When a robot backs onto its charger, two copper strips meet the charger's contacts and two infrared receivers look for its beacon. One part must hold all four and insulate the strips from the earthed steel panel in front.

Heights from the floor, sideways from the middle, in mm:

- Strips: 84 × 11 with round ends, at 108 and 130, bases 3 behind the panel's outer face. Each has two M3 studs to the rear, 44 apart. 42 V, 3 A.
- Receivers: M12 barrel, 14 head 2 thick, 15 either side at height 80, heads recessed; nut behind.
- Panel: 1.5 thick. Openings: 92.8 × 18.8 with round ends round each strip, 22.8 diameter round each receiver.
- Panel studs, M4, 12 long, with a welded foot 5.5 diameter and 1 high: 52 either side, at 73 and 133.
- Docking push: up to 205 N.
- Splashes of disinfectant.
- 200 a year.

Insulation, splashes and four recesses point to a solid plastic. I mill the block from acetal sheet, which cuts cleanly and takes up little water. Milling needs no mould.

The body is 118 × 76 × 6 mm and lies on the panel's inner face. Raised faces 1.5 mm high fill the panel's openings with 0.4 mm of play and end flush outside.

Each strip lies in a pocket 3 mm deep, with 0.15 mm of play all round. Round it stands an acetal rim at least 3.35 mm wide, which keeps the copper from the earthed steel. Under the pocket 4.5 mm of material remains. Even if one strip takes the whole docking push, it spreads over roughly 900 mm², about 0.23 MPa, which is negligible. The push also forces the block off the panel, so that it bends between the nuts of the panel studs. If the strip hands the push on at its own two studs, each side carries 102.5 N on a lever of 52 − 22 = 30 mm, or 3075 N mm. The block's upper half, which holds both strips, is 38 mm high less two 3.4 mm holes, and at 4.5 mm thick has a section modulus of 105 mm³. That gives about 29 MPa, and acetal yields at some 65 MPa.

The receivers sit in 14.4 mm counterbores 4 mm deep. Their heads end 2 mm below the surface, safe from the charger. The stud holes are 6 mm, which leaves 0.25 mm round the studs' 5.5 mm feet. That is less than the play of the raised faces, so the studs place the block. The holes still take studs welded 0.25 mm out of place.

CAD program (CadQuery, mm):

```python
"""Contact block: x sideways from the middle, y the height from the floor, z outward from the panel's inner face."""

import cadquery as cq

SHEET = 1.5
STRIP_ZS = (108, 130)
STRIP_L = 84
STRIP_W = 11
STRIP_SUNK = 3
STRIP_SCREWS = 44
SURROUND = (92, 18)
EYE_Z, EYE_PITCH, EYE_RING, EYE = 80, 30, 22, 14
BLOCK, BLOCK_Z, BLOCK_STUDS = (118, 76, 6), 103, (104, 60)
CLEAR = {3: 3.4, 4: 4.5, 5: 5.5, 6: 6.6}  # ISO 273 clearance holes
SIGNS = (-1, 1)


def grid(dx, dy, about=(0, 0)):
    """The four corners of a hole pattern."""
    return [(about[0] + i * dx / 2, about[1] + j * dy / 2) for j in SIGNS for i in SIGNS]


EYE_SUNK, EYE_BARREL, STUD_HOLE, BLOCK_R = 4, 12.5, 6, 4
EYE_SEAT, STRIP_POCKET = EYE + 0.4, (STRIP_L + 0.3, STRIP_W + 0.3)


def make_contact_block():
    strips = [(0, z) for z in STRIP_ZS]
    eyes = [(s * EYE_PITCH / 2, EYE_Z) for s in SIGNS]
    block = (
        cq.Workplane("XY", origin=(0, BLOCK_Z, -BLOCK[2]))
        .box(*BLOCK, centered=(True, True, False))
        .edges("|Z")
        .fillet(BLOCK_R)
    )
    # these stand through the rear panel
    block = (
        block.copyWorkplane(cq.Workplane("XY"))
        .pushPoints(strips)
        .slot2D(*SURROUND)
        .extrude(SHEET)
        .pushPoints(eyes)
        .circle(EYE_RING / 2)
        .extrude(SHEET)
    )
    return (
        block.copyWorkplane(cq.Workplane("XY", origin=(0, 0, SHEET)))
        .pushPoints(strips)
        .slot2D(*STRIP_POCKET)
        .cutBlind(-STRIP_SUNK)
        .pushPoints(eyes)
        .cboreHole(EYE_BARREL, EYE_SEAT, EYE_SUNK)
        .pushPoints([(s * STRIP_SCREWS / 2, z) for z in STRIP_ZS for s in SIGNS])
        .hole(CLEAR[3])
        .pushPoints(grid(*BLOCK_STUDS, (0, BLOCK_Z)))
        .hole(STUD_HOLE)
    )


result = make_contact_block()
```
